This joins the robot's trunk to its right arm; 100 a year. Datum: arm roll axis along y, with y rearward, x inward to the body, z up.

The pitch servo's axis runs along x through the datum. Its case ends at x 24. Its horn has an outer face at x 16.9, is 18 mm across with flats 16 apart facing front and rear, and has four M2 holes on a 13 mm circle. The chest wall is at x 18.2, with a 33 mm hole. Pitch runs from 120° back to 150° forward.

The arm, 38.4 mm wide with a round head of 12.1 mm radius, enters from below and rolls out 0 to 100°. It has an equal horn in front, outer face at y −20.6, and a 9 mm bush behind, with a 12 mm flange from y 23 to 24.1. Both servos stall at 1.2 N m. Two 3 mm leads cross from trunk to arm near the front; each is threaded with its 7 x 4 plug on, the second beside the first one's lead. Snap caps, 25 mm across with a 21.5 mm bead bore, cover both ends of the roll axis.

Everything on this arm hangs from one horn, so the base is the strong part: 4.7 mm thick, with the horn sunk 0.8 into it and held by four countersunk screws, 46 N each at stall. Its trimmed 37 mm disc covers nearly all of the hole in the chest, 0.5 off the wall. Sintered PA12 allows all this in one piece.

Two cheeks, 3.8 mm thick, stand at y ±19.7, half a millimetre beside the arm. The front one takes the arm's horn in a slot open at the bottom.

A shoulder plate over the top has an underside rising outward by about 10°, which stops the arm at about 100° of roll.

As the arm pitches, its leads would rub on the horn. A drum 21 mm across surrounds the horn, 0.6 from the servo, and they wind on that. They pass the base through a curved slot, 5.5 wide, beside it. Rings with three sprung fingers hold the caps.

The part in CadQuery (millimetres):

```python
"""Shoulder fork right."""

import math
import cadquery as cq

SHOULDER_X = 54
CASE = 13.5
SNUG = 0.1
GRIP = 2                                 # plastic under a screw's head
HORN_D = 18
HORN_FLATS = 16
HORN_Z = 20.6
HORN_PCD = 13
HORN_HOLES = [(HORN_PCD / 2 * math.cos(math.radians(a)), HORN_PCD / 2 * math.sin(math.radians(a))) for a in range(45, 360, 90)]
BUSH_D = 9
BUSH_PLAY = 0.3
FLANGE_D = 12
CHEEK_IN, CHEEK_OUT, SEAT_Z = 19.7, 23.5, HORN_Z + GRIP
INNER = CHEEK_IN - 0.5                   # half width of a link that swings in a fork
CLEAR = 2.4
SINK_D = 4.5
LEAD_IN = 0.4
ARM_CAP_D = 25
CAP_WALL = 1.3
BARB = 0.45
BEAD_H = 1.1
RETURN = 30
RING_T, RING_H, FINGER_L, BARB_L, SLIT = 1.5, 3.1, 10, 2, 0.6   # a finger bends 0.4 with 2 N, at 1.1% strain
SHOULDER_BASE, SHOULDER_DISC, SHOULDER_R, EPAULETTE = (-17.7, -13), 37, 15.3, (12, 16.2)
DRUM_R, DRUM_GAP = 10.5, 0.6                # the arm's leads wind on a drum round the shoulder's horn
SHOULDER_WAY, WAY_ANGLES = 5.5, (10, 40)    # their slot beside it passes a plug and the other lead; degrees above the front
SHOULDER_SERVO_X = 16.5


def turned(corners, start=0, degrees=360):
    """An outline (radius, z) revolved about z."""
    return (
        cq.Workplane("XZ")
        .polyline(corners)
        .close()
        .revolve(degrees, (0, 0, 0), (0, 1, 0))
        .rotate((0, 0, 0), (0, 0, 1), start)
    )


def arc_slot(radius, width, span, angles, edge=0.5):
    """A round-ended way for leads, on an arc about z, with its mouths chamfered."""
    low, high = span
    flank = [(width / 2 + edge + 0.1, low - 0.1), (width / 2, low + edge), (width / 2, high - edge), (width / 2 + edge + 0.1, high + 0.1)]
    slot = turned([(radius + u, z) for u, z in flank] + [(radius - u, z) for u, z in flank[::-1]], angles[0], angles[1] - angles[0])
    end = turned([(0, low - 0.1), *[(u + 0.03, z) for u, z in flank], (0, high + 0.1)]).translate((radius, 0, 0))
    first, last = [end.rotate((0, 0, 0), (0, 0, 1), angle) for angle in angles]
    return slot.union(first.add(last))


def horn_screws(body, seat):
    """Four countersunk screws carry the torque without play: 46 N each at stall, 13 MPa on their cones."""
    return (
        body.copyWorkplane(seat)
        .pushPoints(HORN_HOLES)
        .circle(SINK_D / 2)
        .cutBlind(7)
        .pushPoints(HORN_HOLES)
        .cskHole(CLEAR, SINK_D, 90, GRIP + 0.3)
    )


def snap_ring(cap_d, fingers=3, root=0.5):
    """The ring that centres a cap of that diameter. Its fingers run along it, cut free below and at their tips."""
    crest = cap_d / 2 - CAP_WALL - BARB
    r, tip, ramp = crest - 0.25, crest + BARB - 0.05, 1 / math.tan(math.radians(RETURN))
    arc, seat = math.degrees(1 / r), BEAD_H + 0.05
    ring = turned([(r - RING_T, -root), (r, -root), (r, RING_H - 0.3), (r - 0.3, RING_H), (r - RING_T, RING_H)])
    for start in range(30, 390, 360 // fingers):
        below = turned([(r - 2, 0), (r + 1, 0), (r + 1, SLIT), (r - 2, SLIT)], start, FINGER_L * arc)
        at_tip = turned([(r - 2, 0), (r + 1, 0), (r + 1, RING_H + 1), (r - 2, RING_H + 1)], start + FINGER_L * arc, SLIT * arc)
        barb = turned(
            [(r - 0.5, seat - 0.25 * ramp), (r, seat - 0.25 * ramp), (tip, seat + (tip - crest) * ramp), (tip, 2.1), (crest - 0.1, RING_H), (r - 0.5, RING_H)],
            start + (FINGER_L - BARB_L) * arc,
            BARB_L * arc,
        )
        ring = ring.cut(below).cut(at_tip).union(barb)
    return ring


(back, base), (tip, top), r = SHOULDER_BASE, EPAULETTE, SHOULDER_R
servo_x, drum = SHOULDER_SERVO_X - SHOULDER_X, CASE + DRUM_GAP

# the left fork
fork = (
    cq.Workplane("XZ")
    .polyline([(back, -r - 2), (-9, -r + 2.9), (-9, 0), (6, 0), (tip - 3.3, top - 6), (tip, top - 0.6), (tip, top), (back, top)])
    .close()
    .extrude(CHEEK_OUT, both=True)
    .union(cq.Workplane("XZ").circle(r).extrude(CHEEK_OUT, both=True))
)
fork = fork.intersect(
    cq.Workplane("YZ", origin=(back, 0, (top - r - 2) / 2))
    .rect(2 * CHEEK_OUT, top + r + 2)
    .extrude(20 - back)
    .edges("|X")
    .fillet(3.5)
)

# the base flares out from a disc
fork = fork.intersect(
    cq.Workplane("XY")
    .polyline([(back, 0), (back, SHOULDER_DISC / 2), (back + 1.5, SHOULDER_DISC / 2 + 1), (base + 4, 30), (20, 30), (20, 0)])
    .close()
    .revolve(360, (0, 0, 0), (1, 0, 0))
)

# room between the cheeks
fork = fork.cut(
    cq.Workplane("XZ")
    .moveTo(base, -30)
    .lineTo(30, -30)
    .lineTo(30, top + 2)
    .lineTo(0, -base)
    .lineTo(base + 3, -base)
    .tangentArcPoint((base, -base - 3), relative=False)
    .close()
    .extrude(CHEEK_IN, both=True)
)

# horn slot in one cheek, its flats clock the horn
half, horn_r = HORN_FLATS / 2 + SNUG, HORN_D / 2 + SNUG
flat = math.sqrt(horn_r**2 - half**2)
fork = fork.cut(
    cq.Workplane("XZ", origin=(0, -CHEEK_IN + 0.1, 0))
    .moveTo(-half, flat)
    .threePointArc((0, horn_r), (half, flat))
    .lineTo(half, -11)
    .lineTo(half + 2, -19)
    .lineTo(-half - 2, -19)
    .lineTo(-half, -11)
    .close()
    .extrude(HORN_Z - CHEEK_IN + 0.1)
)
fork = horn_screws(fork, cq.Workplane("XZ", origin=(0, -SEAT_Z, 0)))

# bore for the idler bush in the other
fork = (
    fork.copyWorkplane(cq.Workplane("ZX", origin=(0, SEAT_Z, 0)))
    .circle((FLANGE_D + 1) / 2)
    .cutBlind(4)
    .pushPoints([(0, 0)])
    .cskHole(BUSH_D + BUSH_PLAY, BUSH_D + BUSH_PLAY + 2 * LEAD_IN, 90, SEAT_Z - INNER)
)

ring = snap_ring(ARM_CAP_D).val()
for s in (1, -1):
    fork = fork.union(ring.moved(cq.Plane((0, s * CHEEK_OUT, 0), (0, 0, s), (0, s, 0)).location))

way = arc_slot(DRUM_R + SHOULDER_WAY / 2, SHOULDER_WAY, (-base - 0.3, -back), WAY_ANGLES).val()
fork = fork.cut(way.moved(cq.Plane((0, 0, 0), (0, -1, 0), (-1, 0, 0)).location))

# the drum turns with the arm, and keeps its leads off the horn
servo = cq.Plane((servo_x, 0, 0), (0, 0, -1), (1, 0, 0)).location
spool = (
    cq.Workplane("XZ")
    .moveTo(0, drum)
    .lineTo(DRUM_R - 0.4, drum)
    .tangentArcPoint((DRUM_R, drum + 0.4), relative=False)
    .lineTo(DRUM_R, back + 1 - servo_x)
    .lineTo(0, back + 1 - servo_x)
    .close()
    .revolve(360, (0, 0, 0), (0, 1, 0))
)
fork = fork.union(spool.val().moved(servo))
mouth_r = horn_r + LEAD_IN
fork = fork.cut(cq.Solid.makeCone(mouth_r, mouth_r - 2, 2, cq.Vector(0, 0, drum), cq.Vector(0, 0, 1)).moved(servo))
fork = fork.cut(
    cq.Workplane("YZ", origin=(servo_x + CASE, 0, 0))
    .moveTo(-half, flat)
    .threePointArc((0, horn_r), (half, flat))
    .lineTo(half, -flat)
    .threePointArc((0, -horn_r), (-half, -flat))
    .close()
    .extrude(HORN_Z - CASE)
)
fork = horn_screws(fork, cq.Workplane("YZ", origin=(servo_x + SEAT_Z, 0, 0)))

result = fork.mirror("YZ")
```
